Please design the centre piece of a truck's axle joint. It links two yokes whose hinge axes cross at right angles, and it runs in four needle bearings.

From the joint centre, along each of four directions:
- needle row from 41.2 to 59 mm, rollers of 2 mm in a 27.64 mm race, with 0.04 mm of diametral slack
- cup floor at 60.03 mm, with a 1 mm thrust washer before it
- seal lips between 37 and 40 mm
- an elastic dust cover, 28.0 mm bore and 2.5 mm thick at its foot, seated from 31 mm

Each row carries 40 kN, and 52 kN at full steering lock. The bearings rock 40° each way once a turn and are never regreased. The bare piece must tilt into a yoke 95.25 mm between its ears, through 34.89 mm bores. Yearly need: 20,000.

The needles run directly on this piece, so it needs a hard skin over a tough core: 16MnCr5, carburized and ground. It is forged flat, parted in the plane of its four arms, and then each arm is turned.

Race and rollers fix the trunnions at 27.64 − 4 − 0.04 = 23.6 mm. They end at 59 mm, which leaves 0.03 mm of play at each washer.

Bending governs the root. An R10 blend leads from the trunnion to the cover's 28.5 mm seat. The highest nominal stress, within the blend, is 52 kN × 13 mm / 1,450 mm³ = 470 MPa at lock. Behind the seat the arms grow to 31.5 mm and run into a ball of 26 mm radius, flattened to 35 mm.

A pocket 10 mm across and 16 mm deep in each trunnion stores grease. It stops short of the blend, where the bending is worst.

The part in CadQuery (millimetres):

```python
"""Cross."""

from math import radians, tan
import cadquery as cq

BODY_R, BODY_T, ARM_D, ARM_FILLET = 26, 35, 31.5, 5
SHOULDER_AT, COVER_SEAT_D, COVER_SEAT_L, COVER_SEAT_R = 31, 28.5, 2.5, 1
ROOT_AT, ROOT_FILLET, TRUNNION_D, TRUNNION_END, TRUNNION_CHAMFER = 36.4, 10, 23.6, 59, 0.5
POCKET_D, POCKET_L = 10, 16  # grease pockets
TRUNNION = [(SHOULDER_AT, ARM_D / 2), (SHOULDER_AT, COVER_SEAT_D / 2, COVER_SEAT_R), (SHOULDER_AT + COVER_SEAT_L, COVER_SEAT_D / 2),
            (ROOT_AT, TRUNNION_D / 2, ROOT_FILLET), (TRUNNION_END - TRUNNION_CHAMFER, TRUNNION_D / 2), (TRUNNION_END, TRUNNION_D / 2 - TRUNNION_CHAMFER)]


def outline(corners):
    """A closed sketch through (u, v) corners; a third number rounds that corner."""
    points = [c[:2] for c in corners]
    sketch = cq.Sketch().polygon([*points, points[0]])
    for u, v, radius in (c for c in corners if len(c) == 3):
        sketch = sketch.vertices(cq.selectors.NearestToPointSelector((u, v, 0))).fillet(radius).reset()
    return sketch


def revolved(corners):
    """The solid that (length, radius) corners sweep about the X axis."""
    return cq.Workplane("XY").placeSketch(outline(corners)).revolve(360, (0, 0, 0), (1, 0, 0))


def four(solid):
    """The solid repeated on each of the four arms."""
    return cq.Workplane("XY").polarArray(0, 0, 360, 4).eachpoint(solid.val())


def cross_body(arm):
    """A flattened ball with four arms that end in the given profile."""
    arms = four(revolved([(BODY_R * 0.7, 0), (BODY_R * 0.7, ARM_D / 2), *arm]))
    return (
        cq.Workplane("XY")
        .sphere(BODY_R)
        .rotate((0, 0, 0), (0, 0, 1), 45)
        .union(arms)
        .faces("%CYLINDER")
        .edges()
        .filter(lambda e: e.Center().Length < BODY_R)  # where the arms meet the ball
        .fillet(ARM_FILLET)
        .intersect(cq.Workplane("XY").box(4 * TRUNNION_END, 4 * TRUNNION_END, BODY_T))
    )


floor, drill_point = TRUNNION_END - POCKET_L, POCKET_D / 2 * tan(radians(20))
pocket = revolved([(floor - drill_point, 0), (floor, POCKET_D / 2), (TRUNNION_END, POCKET_D / 2), (TRUNNION_END, 0)])
cross = cross_body([*TRUNNION, (TRUNNION_END, 0)]).cut(four(pocket))

result = cross
```
